- Joins a toy robot's left leg to its foot, and lets the leg lean 80° outward and 100° inward.
- Datum: ankle axis, midway along the leg's drive; x outward, y back, z up.
- The drive fills y ±15. Its foot-side corners sweep a radius of 17.5.
- Its output plate, 13 square with 2 mm corners, lies at y -17.25 to -19.25 on a 7.5 hub and comes in from above. The hub has a groove of 1.7 diameter on either side, centred 4.2 from its middle, for a catch.
- Its rear face has a 4 mm bearing hole on the axis.
- The foot carries an equal plate at x 15, y 0, z -26 to -24. It comes in from the front; the foot's top is at z -28.
- A trim panel sits on the plane y -21.25, on two 4 mm pins at x 12 and 18, z -12.
- Load: 0.4 N m about the axis, 4.3 N of weight.
- Spare 4 mm pin holes at 6 mm pitch are welcome.
- Indoors; 60,000 a year.

The leg's drive has to be held at both ends, so the bracket is a fork. The front cheek has a T-slot open upward for the output plate. Under the floor a second T-slot, open to the front, takes the foot's plate. 0.4 N m on the output plate's 9 mm flats is 44 N at each flank, which ribs in the slot take. The floor's top lies at z -18, 0.5 mm clear of the sweeping corners.

The rear cheek is 2.95 mm thick, starts 0.4 mm behind the drive and has a 4 mm hole on the axis for a pivot. A 2 mm fillet ties it to the floor. Three more holes below are spare.

I mould it in ABS, with two halves and four slides. Two windows in the front cheek let a slide reach the sprung bumps that hold the output plate. The recess round the spare holes runs up to the cheek's edge, so it draws straight out.

The part in CadQuery (millimetres):

```python
"""Left bracket. Origin on the ankle's axis, in the middle of the servo."""

import math
import cadquery as cq

GRID = 6
EASE = 0.05  # each face lies this far inside its grid plane
HOLE, STEP, STEP_DEEP, STEP_SLOPE = 4, 5, 0.8, 0.2  # pin hole with a step at each end
SEAT = EASE + STEP_DEEP  # from the grid plane to a step's floor
PLATE = 13
PLATE_THICK = 2
HUB_HIGH = 2
DETENT = 1.6
DETENT_AT = 4.3
SLOT_WIDE, SLOT_HIGH, LIP, SLOT_CORNER = 13.7, 2.8, 1.6, 2.2  # T-slot
NECK, NECK_CORNER, RIB, RIB_PLAY = 7.9, 0.5, 0.7, 0.03
RELIEF, RELIEF_SPAN = (5.1, 6.1), (-6.6, 3.1)  # the slit behind a detent runs on toward the mouth, so that its bar strains by 2% at most
CUBE = 3 * GRID
MOUTH = CUBE / 2  # from a slot's mouth to its seat
DRAFT = 0.5  # walls deeper than 3 lean by half a degree
HOLE_TAPER = 0.09  # of a pin hole that one mould half forms alone
SERVO_HALF = 15
LIFT = 0.25  # running gap under the drive plate's partner
CHEEK = [(-8, 8.7), (7, 8.7), (25.5, -9.5), (25.5, -21.5), (5.5, -21.5), (-8, -8)]  # about the ankle's axis, x outward
SHIELD_PINS = [(12, -12), (18, -12)]
CHEEK_FACE = -SERVO_HALF - LIFT - GRID
REAR_CHEEK = (15.4, 18.35)
FOOT_X = 15
FOOT_SLOT_Z = -28
CHEEK_HOLES, CHEEK_FILLET = [(k * GRID, -2 * GRID) for k in (1, 2, 3)], 2


def about(half, centre=0):
    return centre - half, centre + half


def rect(u, v):
    return [(u[0], v[0]), (u[1], v[0]), (u[1], v[1]), (u[0], v[1])]


def block(x, y, z):
    """A box from its spans along x, y and z."""
    spans = (x, y, z)
    return cq.Workplane("XY").box(*(abs(b - a) for a, b in spans)).translate(tuple((a + b) / 2 for a, b in spans))


def pad(points, start, end, r=0, draft=DRAFT):
    """Extrudes an (x, z) outline along y, with draft from start to end."""
    sketch = cq.Sketch().polygon([*points, points[0]])
    if r:
        sketch = sketch.vertices().fillet(r).reset()
    return cq.Workplane("XZ", origin=(0, start, 0)).placeSketch(sketch).extrude(start - end, taper=draft)


def parted(points, low, parting, high):
    """A pad whose draft falls both ways from the mould's parting."""
    return pad(points, parting, low).union(pad(points, parting, high))


def bore(d, start, end, centres):
    return cq.Workplane("XZ", origin=(0, start, 0)).pushPoints(centres).circle(d / 2).extrude(start - end)


def pin_hole():
    """The kit's pin hole, from a grid plane at y = 0."""
    points = [(0, 0), (STEP / 2, 0), (STEP / 2, SEAT - STEP_SLOPE), (HOLE / 2 + HOLE_TAPER, SEAT), (HOLE / 2, GRID), (0, GRID)]
    return cq.Workplane("XY").polyline(points).close().revolve(360, (0, 0, 0), (0, 1, 0))


def t_slot():
    """The kit's T-slot under a face at z = 0, open toward -y: six ribs set the fit, two sprung detents hold the hub."""
    floor, inner, outer = -LIP - SLOT_HIGH, -HUB_HIGH + RIB_PLAY, -HUB_HIGH - PLATE_THICK - RIB_PLAY
    end, ribs_from = PLATE / 2 + EASE, 0.5 - PLATE / 2
    slot = pad(rect(about(SLOT_WIDE / 2), (floor, -LIP)), -MOUTH - 1, end)
    slot = slot.faces(">Y").edges("|Z").fillet(SLOT_CORNER)
    ribs = (ribs_from, MOUTH)
    for side in (-1, 1):
        slot = (
            slot.cut(block(about(RIB / 2, side * GRID / 2), ribs, (floor - 1, outer)))
            .cut(block((side * NECK / 2, side * (NECK / 2 + RIB)), ribs, (inner, 0)))
            .cut(block((side * (PLATE / 2 + RIB_PLAY), side * MOUTH), ribs, about(RIB / 2, -HUB_HIGH - PLATE_THICK / 2)))
        )
    neck = block(about(NECK / 2), (-MOUTH - 1 - NECK_CORNER, NECK / 2), (-HUB_HIGH - 0.2, 0.02)).edges("|Z").fillet(NECK_CORNER)
    funnel = (
        cq.Workplane("XY", origin=(0, 0, -HUB_HIGH))
        .polyline([(-NECK / 2 - 1.2, -MOUTH - 0.5), (NECK / 2 + 1.2, -MOUTH - 0.5), (NECK / 2 - 0.5, -MOUTH + 1.6), (0.5 - NECK / 2, -MOUTH + 1.6)])
        .close()
        .extrude(HUB_HIGH + 0.02)
    )
    detents = (
        cq.Workplane("XY", origin=(0, 0, 0.1 - LIP))
        .pushPoints([(-DETENT_AT, 0), (DETENT_AT, 0)])
        .circle(DETENT / 2)
        .extrude(1 - (0.1 - LIP))
    )
    slot = slot.union(neck).union(funnel).cut(detents)
    for side in (-1, 1):
        slot = slot.union(block((side * RELIEF[0], side * RELIEF[1]), RELIEF_SPAN, (-HUB_HIGH, 0.02)).edges("|Z").fillet(0.45))
    return slot


BRACKET_BASE, BRACKET_SIDES = (-21.8, -18), (-8.3, 25.8)
BRACKET_SLOTS = [
    cq.Plane((0, CHEEK_FACE + GRID, 0), (1, 0, 0), (0, 1, 0)),
    cq.Plane((FOOT_X, 0, FOOT_SLOT_Z), (-1, 0, 0), (0, 0, -1)),
]
DETENT_WINDOWS = [((side * (DETENT_AT - DETENT / 2 - EASE), side * RELIEF[1]), (-NECK / 2, -RELIEF_SPAN[0])) for side in (-1, 1)]  # let a slide form the detents


def cheek_recess():
    """In the rear cheek's inner face, from its row of holes up to its edge."""
    (first, z), (last, _) = CHEEK_HOLES[0], CHEEK_HOLES[-1]
    start, end = REAR_CHEEK[0], REAR_CHEEK[0] + STEP_DEEP
    return block((first - STEP / 2, last + STEP / 2), (start, end), (z, MOUTH)).union(bore(STEP, start, end, CHEEK_HOLES))


face, inside, slot_face = CHEEK_FACE + EASE, CHEEK_FACE + GRID - SEAT, CHEEK_FACE + GRID
(low, floor), (near, far) = BRACKET_BASE, BRACKET_SIDES

# between the fork's floor and its rear cheek
blend_y, blend_z = REAR_CHEEK[0] - CHEEK_FILLET, floor + CHEEK_FILLET - 0.1
blend = (
    cq.Workplane("YZ", origin=(3, 0, 0))
    .moveTo(blend_y, floor - 0.5)
    .lineTo(REAR_CHEEK[0], floor - 0.5)
    .lineTo(REAR_CHEEK[0], blend_z)
    .threePointArc(
        (blend_y + CHEEK_FILLET * math.sqrt(0.5), blend_z - CHEEK_FILLET * math.sqrt(0.5)),
        (blend_y, blend_z - CHEEK_FILLET),
    )
    .close()
    .extrude(far - 0.5 - 3)
)

bracket = (
    pad(CHEEK, inside, face, 1.5)
    .union(pad([(near, MOUTH), (MOUTH, MOUTH), (MOUTH, floor - 1), (2.7, floor - 1), (near, 1 - MOUTH)], slot_face - EASE, face))
    .union(pad(rect((near, 0), (-MOUTH, 0)), slot_face - EASE, face))
    .union(pad(CHEEK, *REAR_CHEEK, r=3, draft=0))
    .union(parted([(2.3, floor - 0.9), (2.3, floor), (far, floor), (far, low), (5.2, low)], face, 0, REAR_CHEEK[1]))
    .union(parted(rect(about(MOUTH, FOOT_X), (FOOT_SLOT_Z + EASE, low + 1)), -MOUTH, 0, MOUTH))
)

well = cq.Sketch().rect(2 * (GRID + 1), 2 * (GRID + 1)).vertices().fillet(1).reset()
bracket = bracket.cut(
    cq.Workplane("XY", origin=(FOOT_X, 0, floor)).placeSketch(well).extrude(low - 0.8 - floor, taper=DRAFT)
)

slot = t_slot().val()
for plane in BRACKET_SLOTS:
    bracket = bracket.cut(cq.Workplane(obj=slot.moved(cq.Location(plane))))
for x, z in DETENT_WINDOWS:
    bracket = bracket.cut(block(x, (face, slot_face - HUB_HIGH - 1), z))

bracket = bracket.cut(pad([(-3.6, -9.5), (7.6, -9.5), (7.6, -17), (3.9, -17)], face, inside - 1.2, 0.6))
bracket = bracket.cut(pad([(9.4, 3.4), (9.4, -7.8), (21, -7.8)], face, inside - 1.2, 0.6))
for x, z in SHIELD_PINS:
    bracket = bracket.cut(pin_hole().translate((x, CHEEK_FACE, z)))

bracket = (
    bracket.union(blend)
    .cut(cheek_recess())
    .cut(bore(HOLE, *REAR_CHEEK, [*CHEEK_HOLES, (0, 0)]))
)

result = bracket
```
